The sheet-steel bodywork of a 35 kg indoor vehicle is lowered over its chassis and must come off again for repair. Four of these parts, 800 a year, join the two near the corners. Each sits on a flat 4 mm chassis shelf with a 5.5 mm hole, and only the underside of the shelf can be reached with a tool. The bodywork's side is 1.5 mm sheet, and its inner face stands upright 11.5 mm from the hole's centre. The worst load comes when people lift the whole vehicle by its bodywork, which puts about 86 N on each point.

With access only from below, the thread has to be in this part. I make it a small tab of 4 mm S235, laser-cut, tapped M4 and welded by its straight edge to the bodywork's inner face. Four millimetres gives nearly six turns of thread, so no loose nut is needed.

The tab is 18 mm wide and 18.5 mm deep. Its hole lies 11.5 mm from the welded edge, which leaves 7 mm beyond it. Lifting bends the root by 86 x 11.5 = 1.0 Nm; on a section of 18 x 4 mm that is about 21 MPa.

An M4 screw in the shelf's 5.5 mm hole can shift 0.75 mm any way, which takes up the welding error between four tabs. The two free corners are rounded to 4 mm.

The part in CadQuery (millimetres):

```python
"""Shell lug."""

import cadquery as cq

HALF_WIDTH = 152
SHELL_THICK = 1.5
CHASSIS_THICK = 4
LUG_Y = 139
LUG_SIZE = (18, 18.5)


def make_shell_lug():
    return (
        cq.Workplane("XY")
        .center(0, HALF_WIDTH - SHELL_THICK - LUG_Y - LUG_SIZE[1] / 2)
        .rect(*LUG_SIZE)
        .extrude(CHASSIS_THICK)
        .edges("|Z")
        .edges("<Y")
        .fillet(4)
        .faces(">Z")
        .workplane(origin=(0, 0, 0))
        .hole(4)
    )


result = make_shell_lug()
```
